After each cut, a pair of hand-shear handles has to open by itself. This part pushes them apart.

Sizes are from the handles' pivot axis, with the handles shut:

- The pivot carries a bush 11 mm in diameter and 7 mm long. The handles leave 7.4 mm of width around it.
- Each handle is a channel whose back can be pushed from inside. The back's inner face is 22.4 mm from the pivot line at 62 mm behind the pivot.
- A jaw shank fills each channel around its pin, 29.5 mm behind the pivot and 12 mm out, with a rounded end of 7.5 mm radius. The part must pass it.
- The handles swing 31 degrees in all, 15.5 each.
- Torque wanted: at least 360 N mm fully open and no more than 1,200 N mm shut.
- Life: 100,000 strokes, outdoors, oiled.

One per tool, 100,000 a year.

A torsion spring fits round the bush and reaches both handles with one piece of wire. It is coiled from 2 mm hard spring wire, stress relieved and oiled.

The 7.4 mm width allows 2.5 turns, 7.1 mm over the wire. The mean coil diameter is 15 mm, which leaves 1 mm a side round the bush and still clears it when wound. Each leg runs back on the inner side of the shank, then bends outward by 50 degrees behind the shank's end. Its foot meets the handle's back about 62 mm behind the pivot.

The rate is about 18 N mm a degree. The preload is 22 degrees: free, the legs stand 11 degrees a side wider than the program draws them, fitted and open. That gives about 400 N mm open and 950 N mm shut, which meets the 360 and the 1,200 asked. With 16 degrees the spring would give only 290 N mm open, 70 short. Reaching 360 takes 20 degrees, but that leaves nothing for scatter in the wire. The wire pays for the preload with about 1,350 MPa when shut, against 1,200 with 16 degrees. The swing in stress over a stroke is about 790 MPa with either, but the higher peak costs some life, which is still to be tested.

The part in CadQuery (millimetres):

```python
"""Spring, as fitted with the handles fully open; free, its legs stand wider by the preload, 11 degrees a side.

The z axis is the handles' pivot axis, and x runs back along the tool.
"""

import math

import cadquery as cq

WIRE, COIL_R, COIL_PITCH = 2, 7.5, 2.05
LEG_ANGLE, LEG_L, KNEE_ANGLE, KNEE_R = 3, 33.5, 50, 5
FOOT_L = 34.8  # each foot bears on the inside of a handle's back
COIL_ANGLE = 900 - 2 * LEG_ANGLE
COIL_H = COIL_PITCH * COIL_ANGLE / 360


def spring_leg():
    """Root, both ends of the knee's bend and tip of the leg on the +y side."""
    way, foot = [
        cq.Vector(math.cos(math.radians(a)), math.sin(math.radians(a)), 0)
        for a in (LEG_ANGLE, LEG_ANGLE + KNEE_ANGLE)
    ]
    root = cq.Vector(-way.y * COIL_R, way.x * COIL_R, -COIL_H / 2)
    knee = root + way * LEG_L
    setback = KNEE_R * math.tan(math.radians(KNEE_ANGLE / 2))
    return root, knee - way * setback, knee + foot * setback, knee + foot * FOOT_L


root, bend_in, bend_out, tip = spring_leg()
# the other leg is the same one turned half round the x axis
root_2, bend_in_2, bend_out_2, tip_2 = [cq.Vector(p.x, -p.y, -p.z) for p in spring_leg()]

coil = (
    cq.Wire.makeHelix(COIL_PITCH, COIL_H, COIL_R, center=cq.Vector(0, 0, -COIL_H / 2))
    .rotate(cq.Vector(0, 0, 0), cq.Vector(0, 0, 1), 90 + LEG_ANGLE)
    .rotate(cq.Vector(0, 0, 0), cq.Vector(1, 0, 0), 180)
)

path = cq.Wire.assembleEdges(
    [
        cq.Edge.makeLine(tip_2, bend_out_2),
        cq.Edge.makeTangentArc(bend_out_2, bend_out_2 - tip_2, bend_in_2),
        cq.Edge.makeLine(bend_in_2, root_2),
        *coil.Edges(),
        cq.Edge.makeLine(root, bend_in),
        cq.Edge.makeTangentArc(bend_in, bend_in - root, bend_out),
        cq.Edge.makeLine(bend_out, tip),
    ]
)

result = (
    cq.Workplane(cq.Plane(origin=tip_2, xDir=cq.Vector(0, 0, 1), normal=bend_out_2 - tip_2))
    .circle(WIRE / 2)
    .sweep(path, transition="transformed")
)
```
